Inside a robot joint, this piece carries up to 100 Nm from the reducer's turning ring to the next link. The ring's face is the datum: it is Ø56 mm with a Ø16 bore, six M5 screws on Ø29 and a Ø3 dowel 23 mm out; the fixed ring round it stands 0.5 mm further back. The link's recess is Ø84 H7 and 6.5 mm deep, its floor 13 mm from the datum, with eight M4 threads on Ø72 and a Ø3 dowel 36 mm out. Both dowels lie on one radius, midway between two screws of each circle. The link screws must stay in place when the joint comes off, and a key reaches them only through the reducer. A lip seal 1.9 mm wide runs in the housing's Ø84.6 bore, which covers the first 6 mm. A Ø12 tube with a 10.5 mm bore is fixed on the axis. Yearly need: 3,000.

The link screws decide the shape. Each sits in a Ø7.5 mm well with 3.7 mm of metal under its head. Backed out flush, a low-head M4 × 10 is 12.8 mm tall, and 13.5 mm is free up to the fixed ring. A standard 4 mm head would not fit. At 100 Nm each screw's share is 100 / (8 × 0.036) = 347 N, carried by friction.

The rim is 12 mm thick for these wells. Inside it the web is hollowed to 7.5 mm, which gives the M5 screws their thread and saves weight. A Ø15.96 mm collar centres the reducer, and its bore holds the tube over 9 mm against a shoulder. The seal sits in a 2 mm groove of Ø81.6 mm.

All pilots must run true to each other, so they are turned in one chucking from 6061-T6.

The part in build123d (millimetres):

```python
"""Arm output flange. Z = 0 is the housing's end face at the seam: the datum, the face of the reducer's turning ring, is at Z = 6, and the floor of the link's recess at Z = -7. X points to both dowels."""

import math
from dataclasses import dataclass
from build123d import *

SEAM = 0.5  # running gap between a housing and the link that it drives
EDGE = 0.4  # lead-in chamfer
CLEAR = {2: 2.4, 2.5: 2.9, 3: 3.4, 4: 4.5, 5: 5.5, 6: 6.6}
HEAD = {2: 3.8, 2.5: 4.5, 3: 5.5, 4: 7, 5: 8.5, 6: 10}


@dataclass(eq=False)
class Size:
    """One size of joint. Heights run along Z from the seam; most of these sizes serve the joint's other parts."""
    name: str
    r: float
    length: float
    branch_z: float
    branch_x: float
    cap: float
    gear: int
    gear_length: float
    gear_screws: int
    gear_turn: float
    race_r: float
    race_z: float
    cup_r: float
    output_r: float
    output_m: float
    link_r: float
    link_m: float
    link_grip: float
    recess: float
    stack: float
    rotor_r: float
    brake_r: float
    disc_r: float
    mark_angle: float
    rated: float
    peak: float

    def __post_init__(self):
        self.flange_r = self.r - 3
        self.flange_back = -SEAM - self.recess  # the output flange stands on the floor of the link's pilot recess
        self.spigot = SPIGOT - self.recess  # how far a spigot reaches into its tube
        self.gear_r = self.r - 5
        self.bolt_r = self.r - 8
        self.bolt_angles = [self.gear_turn + (k + 0.5) * 360 / self.gear_screws for k in range(self.gear_screws)]
        self.plate_angles = (90 - self.gear_turn, 270 - self.gear_turn)
        self.plate_screw_r = self.bolt_r - 0.7
        self.lead_angle = self.gear_turn + 180
        self.casing_r = self.r - 12.5
        self.stator_r = self.r - 15
        self.front_pocket_r, self.rear_pocket_r = self.stator_r - 1.5, self.stator_r - 0.5  # room for the coils' ends
        self.cap_screw_r = self.r - 4
        self.pilot_r = self.race_r - 1
        self.dowel_r = self.race_r - 5
        self.gear_z = FLANGE_HUB + self.gear_length  # rear face of the circular spline
        self.ledge_z = self.gear_z + PLATE + CASING_FLANGE
        self.stack_z = self.gear_z + STACK_ROOM
        self.rear_z = self.stack_z + self.stack + STACK_ROOM  # rear face of the motor casing


DOWEL = 3
SPIGOT = 18.5
TIGHT = 0.02  # a hole that holds an m6 pin is reamed so much under size
DOWEL_SLIP = 3.05  # the hole that goes over a link's dowel: the pilot centres, and the dowel only clocks
FLANGE_RIM, FLANGE_HUB = 5, 6
SEAL_Z = 2.7
SEAL_GROOVE = 1.2
PLATE = 3
CASING_FLANGE = 3.5
STACK_ROOM = 8.5
TUBE_R, TUBE_BORE_R, TUBE_FROM, FLANGE_HOLLOW = 6, 5.25, 0, -1.5
ARM = Size("Arm", r=45, length=112, branch_z=60, branch_x=52.5, cap=18.5, gear=17, gear_length=35, gear_screws=12, gear_turn=15,
           race_r=28, race_z=21, cup_r=21.5, output_r=14.5, output_m=5, link_r=36, link_m=4, link_grip=3.7, recess=6.5,
           stack=21, rotor_r=17.5, brake_r=24.5, disc_r=18.5, mark_angle=180, rated=51, peak=70)
DOWN = (Align.CENTER, Align.CENTER, Align.MAX)
CUT = Mode.SUBTRACT


def polar(r, angle):
    return r * math.cos(math.radians(angle)), r * math.sin(math.radians(angle))


def around(count, first=None):
    """Evenly spaced angles; they straddle X unless the first is given."""
    return [(180 / count if first is None else first) + k * 360 / count for k in range(count)]


def spots(r, angles, z=0):
    return [(*polar(r, a), z) for a in angles]


def chamfered(profile):
    """Corners (r, z) of a turned profile; a third number chamfers that corner."""
    corners = []
    for before, here, after in zip(profile[-1:] + profile[:-1], profile, profile[1:] + profile[:1]):
        for other in (before, after) if len(here) > 2 else ():
            share = here[2] / math.dist(here[:2], other[:2])
            corners.append((here[0] + (other[0] - here[0]) * share, here[1] + (other[1] - here[1]) * share))
        if len(here) == 2:
            corners.append(here)
    return corners


def half_section(profile):
    with BuildSketch(Plane.XZ) as sketch:
        corners = chamfered(profile)
        clockwise = sum(a[0] * b[1] - a[1] * b[0] for a, b in zip(corners, corners[1:] + corners[:1])) < 0
        Polygon(*(corners[::-1] if clockwise else corners), align=None)
    return sketch.sketch


def turned(profile, mode=Mode.ADD):
    revolve(half_section(profile), Axis.Z, mode=mode)


def drilled(places, d, depth):
    with Locations(*places):
        Cylinder(d / 2, depth, align=DOWN, mode=CUT)


def flange_profile(s):
    r, groove, land = s.flange_r - 0.02, s.flange_r - SEAL_GROOVE, s.link_r - 5
    return [(TUBE_BORE_R, FLANGE_HOLLOW, 0.8), (land, FLANGE_HOLLOW), (land, s.flange_back, EDGE), (r, s.flange_back, EDGE),
            (r, SEAL_Z - 1), (groove, SEAL_Z - 1), (groove, SEAL_Z + 1), (r, SEAL_Z + 1), (r, FLANGE_RIM, EDGE),
            (s.pilot_r, FLANGE_RIM), (s.pilot_r, FLANGE_HUB), (7.98, FLANGE_HUB), (7.98, FLANGE_HUB + 3, EDGE), (TUBE_R + 0.005, FLANGE_HUB + 3, EDGE),
            (TUBE_R + 0.005, TUBE_FROM), (TUBE_BORE_R, TUBE_FROM)]


def link_screw_seat(s):
    return s.flange_back + s.link_grip


s = ARM

thick = FLANGE_HUB - s.flange_back
with BuildPart() as part:
    turned(flange_profile(s))
    drilled(spots(s.link_r, around(8), FLANGE_RIM), CLEAR[s.link_m], thick)
    drilled(spots(s.link_r, around(8), FLANGE_RIM), HEAD[s.link_m] + 0.5, FLANGE_RIM - link_screw_seat(s))
    drilled(spots(s.output_r, around(6), FLANGE_HUB), s.output_m, thick)
    drilled([(s.link_r, 0, FLANGE_HUB)], DOWEL_SLIP, thick)
    drilled([(s.dowel_r, 0, FLANGE_HUB)], DOWEL - TIGHT, thick)

result = part.part
```
